The moving blade of a hand shear for steel sheet up to 2 mm is screwed under a curved foot and meets 3 kN upwards, at a point that runs from its rear end to its front. Taking the middle of the cutting edge as datum, the foot's seat has a radius of 395 mm and lies 5 mm above, tipped 10° from square to the plane of cut; it ends about 28 mm behind the datum, and a 3 mm shoulder stands 17.5 mm in from the cut. Three M5 countersunk screws enter from below, 18 mm behind and 10 and 38 mm ahead of the datum, 9.5 mm in from the cut, and nothing may stand out underneath; the edge must reach 45 mm each way, and 2,000 blades are needed a year.

A hard edge that can be replaced calls for a separate strip of tool steel. I use O1, milled on edge from flat bar, drilled while soft, hardened to 58 HRC, then ground on the seat and on both faces of the edge.

The strip is 92 mm long and 5 mm thick, so its edge has a radius of 400 mm, concentric with the seat. The cutting face is ground 10° off square. That makes it upright in the tipped seat and gives an 80° edge. Its depth of 17.5 mm brings the back against the shoulder, which takes the side thrust.

The countersinks are 11.2 mm wide and sink the screw heads into the underside. Behind the foot, 18 mm of the heel stands free. Even 3 kN at its very end gives 54 Nm, or about 740 MPa in the 17.5 × 5 mm section, which hardened steel bears.

The model, in CadQuery:

```python
"""Upper blade. Origin in the middle of the cutting edge: X runs forward, Y up to the seat, Z toward the cut."""

import math

import cadquery as cq

BEVEL = 10
UPPER_L = 92
UPPER_W = 17.5
UPPER_T = 5
UPPER_R = 400
SCREW_ANGLES, SCREW_IN, SCREW_HOLE, SCREW_HEAD = [-2.6 + 4 * k for k in range(3)], 9.5, 5.5, 11.2  # countersunk screws

# The upper blade from the side: a curved strip.
strip = cq.Workplane("XY").center(0, UPPER_R).circle(UPPER_R).circle(UPPER_R - UPPER_T).extrude(UPPER_W, both=True)

# The blade's length and width, with the bevel of its cutting face
reach = 2 * UPPER_T
rise = reach * math.tan(math.radians(BEVEL))
envelope = (
    cq.Workplane("YZ")
    .polyline([(-reach, -UPPER_W), (reach, -UPPER_W), (reach, -rise), (-reach, rise)])
    .close()
    .extrude(UPPER_L / 2, both=True)
)
blade = strip.intersect(envelope)

for angle in SCREW_ANGLES:
    a = math.radians(angle)
    screw = cq.Plane(
        origin=(UPPER_R * math.sin(a), UPPER_R * (1 - math.cos(a)), -SCREW_IN),
        xDir=(math.cos(a), math.sin(a), 0),
        normal=(math.sin(a), -math.cos(a), 0),
    )
    blade = blade.copyWorkplane(cq.Workplane(screw)).cskHole(SCREW_HOLE, SCREW_HEAD, 90, depth=UPPER_T + 1)

result = blade
```
